We need the piece that holds the two body plates of a quadcopter apart. The plates are 2.5 mm thick with 25 mm between their inner faces, and both are drilled 2.7 mm on a common axis at each place. Twelve are used per craft, 3,600 a year.

Battery and load sit on the upper plate and press or pull with up to 166 N in hard manoeuvres; count on 14 N for each piece. The two at the tail also pass through 4.4 mm bores in an antenna holder that slips over them, so all should fit there. Each is held on the lower plate and fixed from below, before the upper plate goes on and is fixed from above. Outdoor use, dry weather.

The 4.4 mm holder bore sets the diameter: 4 mm round leaves 0.2 mm a side. The length is the plate gap, 25 mm. I turn it from 6061 bar, which is light and takes a thread.

The 2.7 mm plate holes suit M2.5, so each end is tapped M2.5 with 6.5 mm of full thread. An 8 mm screw through the 2.5 mm plate engages 5.5 mm and cannot bottom. The tapping holes stop at 7.6 mm, which leaves 9.8 mm solid in the middle.

The wall round the thread is 0.75 mm, a ring of 7.7 mm². At 14 N that is under 2 MPa, so screw tightening matters more than flight load. The end edges are broken by only 0.15 mm, to keep as much seat as possible on the laminate. Both ends are alike, so it cannot be fitted upside down.

CAD program (build123d, mm):

```python
"""Post."""

from build123d import *

M2, M25, M3 = 2, 2.5, 3
PITCH = {M2: 0.4, M25: 0.45, M3: 0.5}
GAP = 25
POST_D, POST_EDGE, POST_THREAD, POST_DRILL = 4, 0.15, 6.5, 8
UP = (Align.CENTER, Align.CENTER, Align.MIN)

with BuildPart() as post:
    Cylinder(POST_D / 2, GAP, align=UP)
    chamfer(post.edges().filter_by(GeomType.CIRCLE), POST_EDGE)
    with Locations(Plane.XY.offset(GAP), -Plane.XY):
        Hole(M25 / 2, POST_THREAD)
        Hole((M25 - PITCH[M25]) / 2, POST_DRILL - 0.4)

result = post.part
```
